Exhaust gas from a small two-stroke cylinder passes up through a short pipe into a silencer can. Design that pipe. Heights are above the cylinder's port face.

- The port's bore is 17 mm, and the gas should meet no step.
- A flange lies from 0.5 to 4.5 mm, with a 20.2 mm hole. Its underside seals on a gasket, so nothing may stand out below it.
- The can is a lying tube, 50 mm in diameter with a 1.5 mm wall, its axis at 42 mm. It has a 20.1 mm hole in its underside.
- Flange and can are aluminium 6061, and the joints must be gas-tight.
- The pipe carries the can's weight under engine vibration.
- 100 a year.

The two holes call for a 20 mm pipe and the port for a 17 mm bore. Standard 6061 tube with a 1.5 mm wall gives both, so the part is a sawn length, welded in and anodised with the rest. The same alloy as its neighbours makes welding straightforward, and the wall equals the can's, so both edges heat alike.

It is 20.5 mm long. The lower end stops 1 mm above the flange's underside, which keeps the pipe clear of the gasket face. The bores line up, but a groove 1 mm high remains between gasket and pipe, and its upper edge is a step in the gas's way. There the part as drawn misses the brief: the pipe must be 21.5 mm long and start level with the flange's underside, and the two be faced flat together after welding, before anodising.

The upper end stands at 22 mm. The can's curved wall is highest at the sides of the hole, where its inside lies at 20.7 mm, so the pipe passes right through the wall all round and the weld has metal behind it everywhere.

CAD program (FreeCAD, mm):

```python
"""Silencer neck. Its lower end lies at z = 0, which is 1.5 mm above the port face.

PORT_Z and CAN_Z count from the crankshaft's axis, 38 mm below the port face."""

import FreeCAD as App
import Part
from FreeCAD import Vector

PORT_Z = 38
CAN_D = 50
CAN_Z = 80
NECK_D = 20
PIPE_WALL = 1.5
GASKET_THICK = 0.5

NECK_Z = (PORT_Z + GASKET_THICK + 1, CAN_Z - CAN_D / 2 + 5)


def make_tube(d, inside, length):
    return Part.makeCylinder(d / 2, length).cut(Part.makeCylinder(inside / 2, length))


result = make_tube(NECK_D, NECK_D - 2 * PIPE_WALL, NECK_Z[1] - NECK_Z[0])
Part.show(result)
```
